Please design the rib that stiffens a bandsaw's base from below. The base is an upside-down pan of 5 mm sheet that stands on its edges. Measured from the floor, its underside is 42 mm up. Its side flanges are 810 mm apart inside, and the bends between have an inner radius of 5 mm.

Each saw has two ribs, one below the front and one below the rear of the column and housing that stand on the pan. The walls there are 3 to 4 mm thick. The rear one runs almost the full width; in front, the housing is open between the column and a 24 mm rim. The saw weighs 379 kg and its table may carry 1,000 N, so count on 2.4 kN for each rib, at worst spread along it. Workshop floors are uneven, and the saw must not rock on its ribs. That makes 1,000 ribs a year.

Without support, the walls above would press on 5 mm sheet that spans 810 mm. An upright strip under each wall takes that load to the side flanges. It is a flat laser-cut part in S235, which welds to the pan and is coated with it.

The rib is 8 mm thick, so a 4 mm wall stands wholly over it. It is 40 mm high. With the load spread along it, the moment is 2,400 N x 0.809 m / 8 = 243 N·m. Over 8 x 40² / 6 = 2,133 mm³ that gives 114 MPa, about half the yield strength, without counting the pan's help.

Its lower edge stays 2 mm off the floor, so the saw stands on the pan's rim. At 809 mm long it has 0.5 mm of play at each end. The top corners are rounded to 6 mm to clear the pan's 5 mm bends.

The model, in FreeCAD:

```python
"""Base rib."""

import FreeCAD as App
import Part
from FreeCAD import Vector

BASE_X = (-494, 326)
BASE_H = 47
BASE_T = 5
BASE_RIB_T = 8

(left, right), top = (BASE_X[0] + BASE_T + 0.5, BASE_X[1] - BASE_T - 0.5), BASE_H - BASE_T
rib = Part.makeBox(right - left, BASE_RIB_T, top - 2, Vector(left, 0, 2))
corners = [e for e in rib.Edges if e.CenterOfMass.z > top - 0.01 and abs(e.Length - BASE_RIB_T) < 0.01]
rib = rib.makeFillet(BASE_T + 1, corners)

result = rib
Part.show(result)
```
